One of these closes each end of a 14 kg battery in an underwater vehicle, so twenty are needed a year. From the hull's axis, with (y, z) sideways and up, it has to fit a ring's 207 mm bore, which the front one enters by 6.5 mm, and take four M4 rods at 95.5 mm radius (±45 and ±150° from the top), two M4 screws at (±50, -7) and panel connectors M20 x 1.5 at (-15, 61), M16 x 1.5 at (17, 59), M12 x 1 at (43, 56) and M8 x 1 at (-44, 55). The battery's case of 3 mm sheet ends in tongues 40 mm wide and 5 mm long, centred at (0, -60.5), (0, 46.5) and, upright, (±89.1, -7); a rough set-down loads each plate with about 100 N, it must insulate, and leaked water has to pass along the bottom.

Live terminals sit close by, so the plate is acetal, which insulates and takes threads. It is milled from 10 mm plate and drilled in a jig.

Its radius of 103.1 mm leaves 0.4 mm in the ring's bore, so the pack's front end can rest there and stay off the hull. Four slots take the case's tongues. Each is 3.4 mm wide, for easy entry of 3 mm sheet, and 43.8 mm long, because the cutter leaves round ends and the tongue's square corners must fit between them. They are 5.5 mm deep and leave 4.5 mm of floor. The lower tongue alone could carry the load at 100 / (40 × 5) = 0.5 MPa.

The connectors screw straight into the plate. Both ends get the same holes, so one program and one jig serve all. At the bottom edge a notch of 9 mm radius lets water through.

CAD program (build123d, mm):

```python
"""Battery end plate."""

import math
from functools import cache
from typing import NamedTuple
from build123d import *

WEB_HOLE_R = 95.5
ROD_ANGLES = (45, -45, 150, -150)
CELLS = 13
CELL = (320, 11, 100)
FLOOR_Z = -59
SWELL_GAP = 2.3
END_PLATE_T = 10
END_PLATE_R = 103.1
CHANNEL_T = 3
PAD = 2
TENON = 5
TENON_WIDTH = 40
MORTISE = 3.4
STOP_SCREW_Y = 50
FEEDS = {"Battery": ((-15, 61), 20, 1.5, 28), "Supply": ((17, 59), 16, 1.5, 22), "Network": ((43, 56), 12, 1, 16), "Gauge": ((-44, 55), 8, 1, 12)}
COARSE = {3: 0.5, 4: 0.7, 5: 0.8, 8: 1.25}
CLEARANCE = {3: 3.4, 4: 4.5, 5: 5.5}
COUNTERSINK = {3: 6.72, 4: 8.96, 5: 11.2}  # heads of ISO 10642
SIDES = (1, -1)


def polar(r, angle):
    return r * math.cos(math.radians(angle)), r * math.sin(math.radians(angle))


class Bore(NamedTuple):
    """A hole that goes in at a place, along its -z. depth runs to the end of the full diameter."""

    at: Location
    d: float
    depth: float
    thread: float = 0
    pitch: float = 0
    tapped: float = 0
    sink: float = 0
    reamed: bool = False
    flat: bool = False


def tapped_through(at, size, wall, pitch=None):
    pitch = pitch or COARSE[size]
    return Bore(at, size - pitch, wall + 4.5 * pitch, size, pitch, wall + 2.5 * pitch)


def clear(at, size, wall, sunk=None):
    return Bore(at, CLEARANCE[size], wall + 0.5, sink=0 if sunk is None else COUNTERSINK[size] + 2 * sunk)


def cutters(holes):
    """The room that each hole takes."""
    rooms = []
    for h in holes:
        r, mouth = h.d / 2, max(h.thread, h.d) / 2
        line = [(h.sink / 2 + 0.5, 0.5), (mouth, mouth - h.sink / 2)] if h.sink else [(mouth, 0.5)]
        line += [(mouth, -h.tapped), (r, -h.tapped)] if h.thread else []
        line += [(r, -h.depth), (0, -h.depth - (0 if h.flat else 0.6 * r)), (0, 0.5)]
        rooms.append(h.at * Solid.revolve(Face(Wire.make_polygon([(x, 0, z) for x, z in line])), 360, Axis.Z))
    return rooms


CELL_PITCH = CELL[1] + SWELL_GAP
PACK_HALF = (CELLS * CELL_PITCH + SWELL_GAP) / 2
LID_Z = FLOOR_Z + CELL[2] + 2 * PAD


def rod_places(angles):
    """(y, z) of the rods that pass through a ring's web."""
    return [(-polar(WEB_HOLE_R, angle)[1], polar(WEB_HOLE_R, angle)[0]) for angle in angles]


CELL_MIDDLE = (FLOOR_Z + LID_Z) / 2
MORTISES = [(0, FLOOR_Z - CHANNEL_T / 2, 0), (0, LID_Z + CHANNEL_T / 2, 0), *[(side * (PACK_HALF + CHANNEL_T / 2), CELL_MIDDLE, 90) for side in SIDES]]
MORTISE_LENGTH, MORTISE_DEPTH = TENON_WIDTH + MORTISE + 0.4, TENON + 0.5
BILGE_NOTCH = 9
END_PLATE_HOLES = [*[clear(Pos(y, z, END_PLATE_T), 4, END_PLATE_T) for y, z in rod_places(ROD_ANGLES)],
                   *[clear(Pos(side * STOP_SCREW_Y, CELL_MIDDLE, END_PLATE_T), 4, END_PLATE_T) for side in SIDES],
                   *[tapped_through(Pos(*place, END_PLATE_T), size, END_PLATE_T, pitch) for place, size, pitch, _ in FEEDS.values()]]


def end_plate_plan():
    with BuildSketch() as plan:
        Circle(END_PLATE_R)
        with Locations((0, -END_PLATE_R)):
            Circle(BILGE_NOTCH, mode=Mode.SUBTRACT)
    return plan.sketch


def mortises():
    with BuildSketch(Plane.XY.offset(END_PLATE_T)) as slots:
        for y, z, turn in MORTISES:
            with Locations((y, z)):
                SlotOverall(MORTISE_LENGTH, MORTISE, rotation=turn)
    return slots.sketch


@cache
def make_battery_end_plate():
    """Drawn flat from the hull's axis: x here is the vehicle's y (sideways), y is its z (up), and the slotted face at z = 10 looks toward the cells.

    The front plate is turned about its upright axis, so its connectors lie mirrored. Mortises take the case's tongues; a notch lets leaked water pass."""
    with BuildPart() as part:
        extrude(end_plate_plan(), END_PLATE_T, dir=(0, 0, 1))
        extrude(mortises(), MORTISE_DEPTH, dir=(0, 0, -1), mode=Mode.SUBTRACT)
        add(cutters(END_PLATE_HOLES), mode=Mode.SUBTRACT)
    return part.part


result = make_battery_end_plate()
```
